A mower's fuel tank sits above a cross tube of the frame and needs holding up at its left and right edges. This part is the upright between the two, one at each edge.

The cross tube is 40 mm wide with edges rounded to 3 mm, so its top is flat over 34 mm. The tank's flange lies 183 mm above it, on a strap 8 mm thick and 25 mm wide that runs forward from the upright. The tank's centre is 36 mm ahead of the tube's centreline. Full, the tank weighs about 5.6 kg, shared by two uprights. Allow for jolts of 5 g in any direction. The machine works outdoors and shakes with its engine. We need 600 a year.

Half the tank at 5 g is 5.6 × 9.81 × 5 / 2 = 137 N. Acting fore and aft at the flange, 183 mm up, it bends the foot with 25 N m. A square tube of 25 × 1.5 mm in S235 has a section modulus of about 970 mm³, so it sees 26 MPa. The tank's forward offset adds only 5 N m. That leaves ample margin for engine shake.

The 25 mm side matches the strap's width, so the strap can be welded along both sides. On the cross tube's 34 mm flat it leaves 4.5 mm front and rear for the foot's weld, enough for a fillet on a 1.5 mm wall.

The length is 183 - 8 = 175 mm, sawn square at both ends. No holes are needed, because the strap carries the tank's bolts.

The model, in FreeCAD:

```python
"""Tank post, drawn lying down: its foot on the cross tube is at x = 0, and +x is up in the mower."""

import FreeCAD as App
import Part
from FreeCAD import Vector

THICK = 8
TUBE_R = 3
HOOP, HOOP_WALL = 25, 1.5
RAIL_TOP = 360
TANK_SEAM = 543


def rounded_bar(length, w, h, r):
    bar = Part.makeBox(length, w, h, Vector(0, -w / 2, -h / 2))
    long_edges = [e for e in bar.Edges if abs(e.CenterOfMass.x - length / 2) < 1e-6]
    return bar.makeFillet(r, long_edges)


def tube(length, w, h, wall):
    """Rectangular tube along x from 0."""
    outside = rounded_bar(length, w, h, TUBE_R)
    inside = rounded_bar(length, w - 2 * wall, h - 2 * wall, TUBE_R - wall)
    return outside.cut(inside)


result = tube(length=TANK_SEAM - THICK - RAIL_TOP, w=HOOP, h=HOOP, wall=HOOP_WALL)
Part.show(result)
```
